The differential of our robot car needs its open side closed. The closing piece also carries one of the two main bearings. Distances run along the axle from the differential's middle.

- The acetal case has a 26 mm bore and ends at 9.5 mm, with a 37.6 mm outside diameter. Three radial slots, 3.2 mm wide and 120° apart, cut its rim out to 17 mm radius.
- A bevel gear inside pushes outward with up to 34 N, on a face at 9 mm.
- The bearing, 10 × 15 × 4 mm, sits from 13 to 17 mm and takes 50 N across the axle. Only its inner ring may be touched.
- A 5 mm shaft turns through the middle.
- Fixed housing wall at 13.2 mm.

It must open for repair. Grease inside; 100 a year.

The bearing must run true to the case, so I turn journal, bore and spigot in one set-up from acetal bar. The spigot lies behind the flange, where a grooving tool cuts it before the cover is parted off. That spigot is 25.95 mm in diameter for the 26 mm bore. It is only 0.5 mm high and ends at the 9 mm face, where the bevel gear rubs on smooth acetal.

The flange is 3 mm thick. Three tapping screws hold it at 15.7 mm radius, midway between the case's slots, where the rim is solid. Each takes about 11 N of the gear's thrust. Their heads sink into 4.5 mm pockets, 1.9 mm deep, so nothing stands out towards the housing wall 0.7 mm away.

A shoulder of 11.4 mm, half a millimetre high, meets only the bearing's inner ring. The journal is 10 mm in diameter and 4 mm long. Its 5.1 mm bore lets the shaft turn and leaves a wall of 2.45 mm.

CAD program (build123d, mm):

```python
"""Diff cover."""

import math
from build123d import *

SMALL_CLEAR = 2.4
SHAFT_D = 5
DIFF_BEARING = (10, 15, 4)
PLANETS = 3
CASE_BORE, CASE_OD, CASE_ROOM, CASE_HALF, CASE_RIM = 26, 37.6, 9, 12.5, 9.5
DIFF_BEARING_AT, DIFF_SCREW_R, DIFF_SCREW_SEAT = 13, 15.7, 10.6
DIFF_HEAD_ROOM = 4.5


def polar(radius, angle, start=(0, 0)):
    return start[0] + radius * math.cos(math.radians(angle)), start[1] + radius * math.sin(math.radians(angle))


PLANET_WAYS = [360 * k / PLANETS for k in range(PLANETS)]
DIFF_SCREWS = [polar(DIFF_SCREW_R, a + 180 / PLANETS) for a in PLANET_WAYS]
ADD = Mode.ADD
CUT = Mode.SUBTRACT
ACROSS = {"x": (Plane.YZ, 1), "y": (Plane.XZ, -1), "z": (Plane.XY, 1)}


def discs(points, d):
    with BuildSketch() as sketch:
        with Locations(*points):
            Circle(d / 2)
    return sketch.sketch


def path(points):
    """A closed outline of lines and arcs: (x, y, "via") is a point on an arc between its neighbours."""
    with BuildSketch() as sketch:
        with BuildLine():
            ring = [*points, points[0]]
            for k, (a, b) in enumerate(zip(ring, ring[1:])):
                if len(b) == 3:
                    ThreePointArc(a, b[:2], ring[k + 2])
                elif len(a) == 2:
                    Line(a, b)
        make_face()
    return sketch.sketch


def prism(axis, sketch, start, end, mode=ADD, frame=Location()):
    plane, way = ACROSS[axis]
    extrude(frame * plane.offset(way * start).location * sketch, end - start, dir=Plane(frame * plane.location).z_dir * way, mode=mode)


def holes(axis, points, d, start, end, frame=Location()):
    prism(axis, discs(points, d), start, end, CUT, frame)


def spin(section, mode=ADD):
    """Revolves a section in (radius, Z) about Z."""
    revolve(Plane.XZ.location * section, Axis.Z, mode=mode)


def turned(outside, inside=None, mode=ADD):
    """A round body from its outside and its bore, each a list of (diameter, Z) from the low end up."""
    inside = inside or [(0, outside[0][1]), (0, outside[-1][1])]
    spin(path([(p[0] / 2, *p[1:]) for p in (*outside, *reversed(inside))]), mode)


HUB_END = DIFF_BEARING_AT + DIFF_BEARING[2]
STEM_BORE = SHAFT_D + 0.1


def diff_hub(s):
    """From the flange's rim out to the end of the bearing's journal."""
    return [(d, s * z) for d, z in ((CASE_OD, CASE_HALF - 0.4), (CASE_OD - 0.8, CASE_HALF), (11.4, CASE_HALF), (11.4, DIFF_BEARING_AT), (DIFF_BEARING[0], DIFF_BEARING_AT), (DIFF_BEARING[0], HUB_END - 0.4), (DIFF_BEARING[0] - 0.8, HUB_END))]


def diff_cover_outline():
    outside = [(CASE_BORE - 0.05, CASE_ROOM), (CASE_BORE - 0.05, CASE_RIM), (CASE_OD, CASE_RIM), *diff_hub(1)]
    return outside, [(STEM_BORE, CASE_ROOM), (STEM_BORE, HUB_END)]


with BuildPart() as cover:
    turned(*diff_cover_outline())
    holes("z", DIFF_SCREWS, SMALL_CLEAR, CASE_RIM, CASE_HALF)
    holes("z", DIFF_SCREWS, DIFF_HEAD_ROOM, DIFF_SCREW_SEAT, CASE_HALF)

result = cover.part
```
